- Upright plate in a drone's cargo box. It carries two servos that hold up the floor, and keeps the carton behind it off their links.
- Datum: box centreline, top of the floor, front face of the plate.
- Side walls at x ±143.8, roof at height 241.6. M3 screws come through the walls 10.5 ahead of the face, at heights 42, 117 and 202.
- Servos: bodies 40 × 20 at x ±45, height 194, passing through from the front; M3 screws at x ±21 and ±69, heights 189 and 199.
- A crank stop on an M3 screw at x ±20.5, height 216.
- Floor bars turn at x ±123 to ±135, heights 7 to 19. Their bearings reach height 26 at the walls.
- Each link pulls down 16.5 ahead of the face: 99 N in flight, 346 N in landing.
- 60 a year.

The links pull ahead of the plate, so each servo twists it: 346 × 0.0165 = 5.7 N m in a loaded landing. I use 2 mm 5052 sheet. The stress is estimated at 150 MPa, still to be tested. Sheet of 1.2 mm would raise it 2.8 times, past yield.

Laser cutting places the servo openings, their screws and the crank stops in one flat, so the linkage is set by the cut. The openings are 0.6 mm larger than the servo bodies.

A flange at each side, 20 mm deep, runs forward, away from the carton, and takes the wall screws in clinch nuts. It starts at height 31, above the floor's bearings. Below height 25 the plate narrows to ±117, which clears the corners of the turning bars by about 3.5 mm. The lower edge stands 2 mm over the floor.

The part in OpenSCAD (millimetres):

```openscad
// Box bulkhead, drawn where it sits in the drone: the floor's top is at z = 53, the plate's front face at y = -155.5, and forward is -y.

$fn = 96;

eps = 0.01;
CLEAR_3 = 3.4;
CLINCH_HOLE = 4.2;
BOX_W = 290;
BOX_BOTTOM = 42;
SHEET = 1.2;
LIP_Z = [BOX_BOTTOM, 273];
PANEL_SCREW_Z = [95, 170, 255];
DOOR_AXIS = [129, 66];
DOOR_Y = 170;
SERVO_AT = [35, 247];
CRANK_W = 10;
CRANK_T = 3;
PAST_CENTRE = 4;
SERVO_SIZE = [40, 20, 38];
SERVO_OFFSET = 10;
SERVO_HOLES = [48, 10];
SERVO_FACE = 10.5;
STOP_R = 25;
STOP_D = 8;
LINK_X = 65;
BULKHEAD_Y = SERVO_FACE + 1 + CRANK_T - DOOR_Y;  // its front face; it keeps the cargo off the links
BULKHEAD_Z = [55, 292];
BULKHEAD_NOTCH = [117, 78];
BULKHEAD_FLANGE = 20;
BULKHEAD_SCREW_Y = -166;
BULKHEAD_T = 2;  // it carries the servos, and through their links the cargo
BULKHEAD_BEND_R = 2;
BULKHEAD_FLANGE_Z = [84, LIP_Z[1]];  // its flanges end above the pivot blocks
SIDES = [-1, 1];

WALL_X = BOX_W / 2 - SHEET;
BULKHEAD_X = WALL_X - BULKHEAD_T - BULKHEAD_BEND_R;
SERVO_SCREWS = [for (i = SIDES, j = SIDES) [SERVO_OFFSET + i * SERVO_HOLES[0] / 2, j * SERVO_HOLES[1] / 2]];
SHAFT = SERVO_AT;
LINK_FOOT = [LINK_X, DOOR_AXIS[1]];
CRANK_SHUT = atan2(SHAFT[1] - LINK_FOOT[1], SHAFT[0] - LINK_FOOT[0]) + PAST_CENTRE;

rear = BULKHEAD_Y + BULKHEAD_T;


module both_sides() {
    children();
    mirror([1, 0, 0]) children();
}


// A right-angle bend and its leg, seen from above. The sheet's edge is at x = 0, its outer face at y = 0; the leg points to -y.
module flange_profile(height, sheet, radius) {
    outer = sheet + radius;
    intersection() {
        translate([0, -outer]) difference() {
            circle(outer);
            circle(radius);
        }
        translate([0, -outer]) square(outer);
    }
    translate([radius, -height]) square([sheet, height - outer]);
    // a tongue into the sheet
    translate([-1, -sheet]) square([1 + eps, sheet]);
}


// The cutouts for the right-hand servo, its screws and its crank's stop
module servo_cutouts() {
    translate(SHAFT + [SERVO_OFFSET, 0])
        offset(r = 1)
            square([SERVO_SIZE[0] + 0.6 - 2, SERVO_SIZE[1] + 0.6 - 2], center = true);
    for (p = SERVO_SCREWS)
        translate(SHAFT + p) circle(d = CLEAR_3);
    translate(SHAFT) rotate(CRANK_SHUT) translate([STOP_R, (CRANK_W + STOP_D) / 2])
        circle(d = CLEAR_3);
}


module bulkhead_face() {
    low = BULKHEAD_Z[0];
    high = BULKHEAD_Z[1];
    notch_x = BULKHEAD_NOTCH[0];
    notch_z = BULKHEAD_NOTCH[1];
    x = BULKHEAD_X;
    difference() {
        polygon([
            [notch_x, low], [notch_x, notch_z], [x, notch_z], [x, high],
            [-x, high], [-x, notch_z], [-notch_x, notch_z], [-notch_x, low]
        ]);
        both_sides() servo_cutouts();
    }
}


difference() {
    union() {
        translate([0, rear, 0]) rotate([90, 0, 0])
            linear_extrude(BULKHEAD_T) bulkhead_face();
        both_sides()
            translate([BULKHEAD_X, rear, BULKHEAD_FLANGE_Z[0]])
                linear_extrude(BULKHEAD_FLANGE_Z[1] - BULKHEAD_FLANGE_Z[0])
                    flange_profile(BULKHEAD_FLANGE, BULKHEAD_T, BULKHEAD_BEND_R);
    }
    for (z = PANEL_SCREW_Z)
        translate([0, BULKHEAD_SCREW_Y, z]) rotate([0, 90, 0])
            cylinder(d = CLINCH_HOLE, h = 2 * BOX_W, center = true);
}
```
